Closes the back of a sealed motor and holds its rear bearing. Datum: the face resting on the housing's foot ring; +Z toward the motor; mm.
- Foot ring: bore 44, 8 deep. A cable notch opens its face 8 wide at 180°; the part covers it and squeezes the cable's grommet by 0.25.
- Motor casing: end face at Z 2, bore 47, outside 51. A 2 pin at radius 25.5, 240°, sets its angle.
- Bearing 10 x 22 x 6, Z -4 to 2, must float on a 1 wave washer. Radial load 130 N.
- Shaft end: 13 across, down to Z -7.
- Sensor board at Z 2, an arc from 23° to 218°, 26.8 to 41.4 across; two M2 screws at radius 17.2, 33° and 207°; solder joints underneath.
- Five motor leads, four of 1.8 and one of 1.2, leave near X 17.8.
- Plug sockets hang from Z -9 inside a 37 bore.
- A 3 pin stands at (27, 0). During assembly the part passes a pin reaching in to radius 25.75 at 96°.
- 1.4 kN clamps it; IP66. 200 yearly.

This part lines up housing, casing and bearing, so I turn it from 6061-T6. The casing spigot and the bearing seat are cut in one chucking and run true to each other.

The 22 mm seat is 7 mm deep: 6 for the bearing and 1 for the washer. A small O-ring groove in its wall stops the floating ring from creeping round. Behind it a 16 mm recess clears the shaft end by 0.8 mm and ends in a closed 1.2 mm floor, so no shaft seal is needed here. An O-ring on the spigot seals the casing.

The leads leave through a 15 x 5 mm well, potted from outside. Each has its own hole with 0.1 mm of play, so the resin can't run into the motor. A shallow pocket clears the board's solder joints. The 55 mm seat flange has a slot for the 3 mm pin, and a flat at 25.4 mm that lets it past the housing's pin.

The part in build123d (millimetres):

```python
"""Rear carrier."""

import math
from build123d import *

LEAD_IN = 0.5
EDGE = 0.3
PILOT_PLAY = 0.04
SLIP_PLAY = 0.02
FLANGE_T = 6
CLOCK_HOLE_D = 3.1
CLOCK_X = -27
PLATE_T = 5
Z_HOUSING = FLANGE_T + PLATE_T
FOOT_RING_H = 10
LOCATING_ANGLE = -84
REAR_BEARING = (10, 22, 6, 13.8)  # 6900-2RS; it passes through the stator with the rotor
Z_REAR_BEARING = 17
WAVE_WASHER = (17, 21.5, 1)  # bore, outside, fitted height
CREEP_GROOVE_W = 1.3
CREEP_GROOVE_DEPTH = 0.8
CASING_D = 51
CASING_REAR_BORE = 47
GROOVE_W = 2
GROOVE_DEPTH = 1.15
Z_REAR_CARRIER = Z_HOUSING + FOOT_RING_H
TIMING_PIN, TIMING_ANGLE = (2, 4), 60  # behind a tooth of the stator and between two fins
SEAT_D, SEAT_T = 55, 2
REAR_SPIGOT_H, REAR_SPIGOT_BORE, REAR_GROOVE_Z = 5, 42, 4.5
REAR_PILOT_D, REAR_PILOT_H, REAR_BOSS_D, REAR_BOSS_H = 44, 4.5, 30, 9
REAR_RECESS_D, REAR_FLOOR = 16, 1.2  # room for the shaft's screw
LEAD_X, LEAD_WELL_L, LEAD_WELL_W, LEAD_WELL_DEPTH = 17.8, 15, 5, 5  # potted from outside; each lead fills its own hole in the floor
REAR_TURN = 180  # the lead exit lies opposite the cable, with the plugs between them
PIN_FLAT = 25.4  # lets the motor out past the locating pin
LEAD_D, PHASE_Y, SENSOR_LEAD_Y = 1.8, (-5.2, -2.5, 0.2), 5.2
THERMISTOR_LEAD_D, THERMISTOR_LEAD_Y, LEAD_PLAY = 1.2, 2.7, 0.1
TRACK_RELIEF_W, TRACK_RELIEF_R, TRACK_RELIEF_DEPTH, TRACK_RELIEF_ARC = 8, 16.8, 1.5, (55, 185)
BOARD_SCREW, BOARD_SCREW_R, BOARD_SCREW_ANGLES, BOARD_TAP_DEPTH = (2, 4), 17.2, (33, 207), 3.8


def polar(radius, angle):
    return radius * math.cos(math.radians(angle)), radius * math.sin(math.radians(angle))


def circle_of(diameter, angles):
    return [polar(diameter / 2, angle) for angle in angles]


def chamfered(profile):
    """The points of a turning profile, with its chamfers cut."""
    points = []
    for k, (r, z, *chamfer) in enumerate(profile):
        if not chamfer:
            points.append((r, z))
            continue
        for other in (profile[k - 1], profile[(k + 1) % len(profile)]):
            share = chamfer[0] / math.dist(other[:2], (r, z))
            points.append((r + (other[0] - r) * share, z + (other[1] - z) * share))
    return points


def half_section(profile):
    with BuildSketch(Plane.XZ) as sketch:
        Polygon(*chamfered(profile), align=None)
    return sketch.sketch


def radial(angle, z, radius=0.0):
    """A plane that looks outward from the motor's axis, with its x level."""
    return Plane((*polar(radius, angle), z), x_dir=(*polar(1, angle + 90), 0), z_dir=(*polar(1, angle), 0))


def ring_groove(diameter, z):
    """An O-ring groove in a spigot, as points of a rising profile."""
    r = (diameter - PILOT_PLAY) / 2
    root = diameter / 2 - GROOVE_DEPTH
    return [(r, z - GROOVE_W / 2), (root, z - GROOVE_W / 2), (root, z + GROOVE_W / 2), (r, z + GROOVE_W / 2)]


BOARD_HOLES = circle_of(2 * BOARD_SCREW_R, BOARD_SCREW_ANGLES)
PIN_FLAT_ANGLE = LOCATING_ANGLE + REAR_TURN
CARRIER_PIN_AT = polar(CASING_D / 2, TIMING_ANGLE + REAR_TURN)
LEADS = [*((y, LEAD_D) for y in (*PHASE_Y, SENSOR_LEAD_Y)), (THERMISTOR_LEAD_Y, THERMISTOR_LEAD_D)]
WASHER_SEAT = Z_REAR_BEARING - WAVE_WASHER[2] - Z_REAR_CARRIER
CREEP_GROOVE_Z = Z_REAR_BEARING + REAR_BEARING[2] / 2 - Z_REAR_CARRIER
REAR_CARRIER_PROFILE = [
    (0, -REAR_BOSS_H), (REAR_BOSS_D / 2, -REAR_BOSS_H, LEAD_IN), (REAR_BOSS_D / 2, -REAR_PILOT_H), ((REAR_PILOT_D - PILOT_PLAY) / 2, -REAR_PILOT_H, LEAD_IN),
    ((REAR_PILOT_D - PILOT_PLAY) / 2, 0), (SEAT_D / 2, 0, EDGE), (SEAT_D / 2, SEAT_T, EDGE), ((CASING_REAR_BORE - PILOT_PLAY) / 2, SEAT_T),
    *ring_groove(CASING_REAR_BORE, REAR_GROOVE_Z), ((CASING_REAR_BORE - PILOT_PLAY) / 2, SEAT_T + REAR_SPIGOT_H, LEAD_IN),
    (REAR_SPIGOT_BORE / 2, SEAT_T + REAR_SPIGOT_H, EDGE), (REAR_SPIGOT_BORE / 2, SEAT_T), (REAR_BEARING[1] / 2, SEAT_T, LEAD_IN),
    (REAR_BEARING[1] / 2, WASHER_SEAT), (REAR_RECESS_D / 2, WASHER_SEAT), (REAR_RECESS_D / 2, REAR_FLOOR - REAR_BOSS_H), (0, REAR_FLOOR - REAR_BOSS_H),
]
UP = (Align.CENTER, Align.CENTER, Align.MIN)
PITCH = {2: 0.4, 3: 0.5, 4: 0.7, 5: 0.8}


def tap_drill_depth(size, depth):
    """A blind hole is drilled two pitches deeper than it is tapped."""
    return depth + 2 * PITCH[size]


def blind_thread(size, depth):
    """The section of a blind tapped hole that enters at z = 0."""
    core, floor = (size - PITCH[size]) / 2, -tap_drill_depth(size, depth)
    return half_section([(0, 0), (size / 2, 0), (size / 2, -depth), (core, -depth), (core, floor), (0, floor - core / math.tan(math.radians(59)))])


def track_relief(z=0.0):
    """The shallow pocket under the sensor board's tracks and solder joints."""
    with BuildSketch(Plane.XY.offset(z)) as sketch:
        with BuildLine(mode=Mode.PRIVATE):
            arc = CenterArc((0, 0), TRACK_RELIEF_R, TRACK_RELIEF_ARC[0], TRACK_RELIEF_ARC[1] - TRACK_RELIEF_ARC[0])
        SlotArc(arc, TRACK_RELIEF_W)
    return sketch.sketch


with BuildPart() as part:
    revolve(half_section(REAR_CARRIER_PROFILE), Axis.Z)
    extrude(track_relief(SEAT_T), TRACK_RELIEF_DEPTH, dir=(0, 0, -1), mode=Mode.SUBTRACT)
    with Locations((0, 0, CREEP_GROOVE_Z)):
        Cylinder(REAR_BEARING[1] / 2 + CREEP_GROOVE_DEPTH, CREEP_GROOVE_W, mode=Mode.SUBTRACT)
    with BuildSketch(Plane.XY.offset(-REAR_PILOT_H)):
        with Locations((LEAD_X, 0)):
            SlotOverall(LEAD_WELL_L, LEAD_WELL_W, rotation=90)
    extrude(amount=LEAD_WELL_DEPTH, mode=Mode.SUBTRACT)
    for y, diameter in LEADS:
        with Locations((LEAD_X, y)):
            Hole((diameter + LEAD_PLAY) / 2)
    with Locations(CARRIER_PIN_AT):
        Hole((TIMING_PIN[0] + SLIP_PLAY) / 2)
    with BuildSketch(Plane.XY.offset(SEAT_T)):
        with Locations((CLOCK_HOLE_D / 2 - CLOCK_X, 0)):
            SlotOverall(2 * CLOCK_HOLE_D, CLOCK_HOLE_D)
    extrude(amount=-REAR_BOSS_H, mode=Mode.SUBTRACT)
    with Locations(radial(PIN_FLAT_ANGLE, 0, PIN_FLAT)):
        Box(SEAT_D, REAR_BOSS_H, SEAT_D, align=UP, mode=Mode.SUBTRACT)
    for x, y in BOARD_HOLES:
        revolve(blind_thread(BOARD_SCREW[0], BOARD_TAP_DEPTH).moved(Pos(x, y, SEAT_T)), Axis((x, y, 0), (0, 0, 1)), mode=Mode.SUBTRACT)

result = part.part
```
